Our electronics boards sit in open trays, three on top of one another. The top tray needs a cover against loose particles and stray fields.

The tray is 200 x 140 mm with 6 mm corners, and its rim is flat all round except for a 57 mm gap for the connector. From the tray's centre, four M5 screws stand at 185 x 110 mm. They run down through all three trays into the satellite's panel, and their 8.5 mm heads will bear on your cover with about 4 kN each. The tallest part inside, the connector, ends 1.9 mm below the rim.

There is no pressure to hold, because air leaves through the connector's gap during ascent. The satellite has three such stacks, and we build one satellite a year.

Nothing here needs depth. The highest part already lies below the rim, so a flat plate closes the stack, and laser cutting makes it in one step with no tooling.

Its outline repeats the tray's, 200 x 140 mm with 6 mm corners, so no edge stands out. Four 5.5 mm holes pass the long screws. These hold the lid as well, so it has no fasteners of its own.

The screw heads decide the material's strength. Each bears on a ring of 33 mm² between 5.5 and 8.5 mm, and 4 kN makes 121 MPa. 5052-H32 yields at about 190, so no washers are needed. The sheet is 1.9 mm thick. Being metal, it also screens the top board, apart from the gap at the connector.

The model, in CadQuery:

```python
"""Stack lid."""

import cadquery as cq

CLEAR = {2.5: 2.9, 3: 3.4, 4: 4.5, 5: 5.5, 6: 6.6, 10: 11}
TRAY = (200, 140, 24)
TRAY_BOLTS = (185, 110)
LID = 1.9


def corners(long, wide):
    return [(x * long / 2, y * wide / 2) for x in (-1, 1) for y in (-1, 1)]


TRAY_HOLES = corners(*TRAY_BOLTS)


def make_stack_lid():
    return (
        cq.Workplane("XY")
        .box(*TRAY[:2], LID, centered=(True, True, False))
        .edges("|Z")
        .fillet(6)
        .faces(">Z")
        .workplane(origin=(0, 0, LID))
        .pushPoints(TRAY_HOLES)
        .hole(CLEAR[5])
    )


result = make_stack_lid()
```
